Job: fill the far side of a lamp's wrist joint and close the lower edge between its two steel plates, which stand 9.6 mm apart.

All positions are from the lower pivot, an M3 screw:

- upper pivot, M3: 7 mm back, 35.8 mm up
- clamp bolt: 29 mm forward, 25.5 mm up; the parts on it sweep a 14 mm radius, as far as a fixed cross post that stops them
- that post, 3.8 mm across: 21.1 mm forward, 29.4 mm up

An 8 mm wide tube turns on each pivot, with a 0.8 mm nylon washer on its near side only. Each pivot is squeezed by 105 N and must keep turning smoothly. The lower tube's end sweeps 9 mm round its pivot. The plates' edge runs 6.5 mm outside the line from lower pivot to clamp bolt. Dry rooms, 60,000 a year.

The tubes need a sliding face on their far side, and 9.6 − 8 − 0.8 leaves 0.8 mm for it. So the piece starts as a 0.8 mm cheek in PA6, held by both pivot screws and serving as the far washer for each.

The cheek is cut away to 15 mm round the clamp bolt, 1 mm clear of what moves there. One tongue stays and forks round the cross post with a 4.2 mm slot, which locates the cheek's front end.

The lower edge is closed by a 2 mm wall, 14 mm long. It starts 10 mm from the lower pivot, just outside the tube end's sweep, and stops short of the clamp's. It is 9.3 mm high in a 9.6 mm gap, so the 105 N stays on the pivots.

The piece is injection moulded, parted under the cheek, with 0.8° of draft on the wall.

CAD program (OpenSCAD, mm):

```openscad
// Head filler. Closes the wrist's lower edge; its cheek is the far washer of both pivots, and a fork in it locates it on the stop post.

$fn = 96;

function polar(length, angle) = length * [cos(angle), sin(angle)];

UPPER_LINK = polar(36.5, 79);
CLAMP_LINK = [-29, 25.5];
TILT_SWING = [-50.5, 65];
TUBE = 8;
HOLE_M3 = 3.2;
EAR_R = 6.5;
WASHER_T = 0.8;
GAP = TUBE + 2 * WASHER_T;
FILLER_WALL = 2;
FILLER_H = GAP - 0.3;
FILLER_DRAFT = 0.8;
STOP_POST_R = 1.9;
STOP_POST_HOLE = 4.2;
TILT = 39;
STEM_DROP = 6.2;
BLOCK_L = 13;
TAIL_R = 4.4;
PRONG = 1.5;  // of the head filler's fork
eps = 0.01;

HEAD_OUTLINE = [[[0, 0], EAR_R], [[6, 18], -10.5], [UPPER_LINK, EAR_R], [CLAMP_LINK, EAR_R]];
HEAD_HOLES = [[0, 0], UPPER_LINK];

// ends the tilt downward
module at_tilt_post() {
    translate(CLAMP_LINK)
        rotate(TILT_SWING[1] - TILT)
            translate([BLOCK_L / 2 + 0.4 + STOP_POST_R, TAIL_R - STEM_DROP + STOP_POST_R])
                children();
}

// The outline of a belt laid anticlockwise round [centre, radius] wheels; a negative radius makes a hollow.
function belt(wheels) =
    let (
        n = len(wheels),
        outs = [
            for (i = [0 : n - 1])
                let (a = wheels[i], b = wheels[(i + 1) % n], way = b[0] - a[0])
                    atan2(way[1], way[0]) - acos((a[1] - b[1]) / norm(way))
        ]
    )
    [
        for (i = [0 : n - 1])
            let (
                centre = wheels[i][0],
                radius = wheels[i][1],
                start = outs[(i + n - 1) % n],
                turn = ((outs[i] - start) % 360 + 360) % 360,
                sweep = radius > 0 ? turn : turn - 360,
                steps = ceil(abs(sweep) * $fn / 360)
            )
            for (k = [0 : steps])
                centre + polar(radius, start + sweep * k / steps)
    ];

// A wall along a plate's edge, as far as it lies in the window.
module rim(wheels, window) {
    intersection() {
        difference() {
            polygon(belt(wheels));
            polygon(belt([for (w = wheels) [w[0], w[1] - FILLER_WALL]]));
        }
        polygon(window);
    }
}

// cut from the cheek: room for the parts on the clamp bolt, less the tongue, and the slot for the cross post
module swept() {
    difference() {
        translate(CLAMP_LINK)
            circle(15);
        at_tilt_post()
            translate([-STOP_POST_R, -STOP_POST_HOLE / 2 - PRONG])
                square(20);
    }
    at_tilt_post()
        hull()
            for (x = [-2 * STOP_POST_R, 0])
                translate([x, 0])
                    circle(d = STOP_POST_HOLE);
}

module cheek() {
    linear_extrude(WASHER_T)
        difference() {
            polygon(belt(HEAD_OUTLINE));
            for (p = HEAD_HOLES)
                translate(p)
                    circle(d = HOLE_M3);
            swept();
        }
}

module wall() {
    window = [[-8, 4.5], [-18.5, 13.7], [-24, 7.5], [-13.5, -1.7]];
    hull() {
        translate([0, 0, WASHER_T - eps])
            linear_extrude(eps)
                rim(HEAD_OUTLINE, window);
        translate([0, 0, FILLER_H - eps])
            linear_extrude(eps)
                offset(delta = -(FILLER_H - WASHER_T) * tan(FILLER_DRAFT))
                    rim(HEAD_OUTLINE, window);
    }
}

union() {
    cheek();
    wall();
}
```
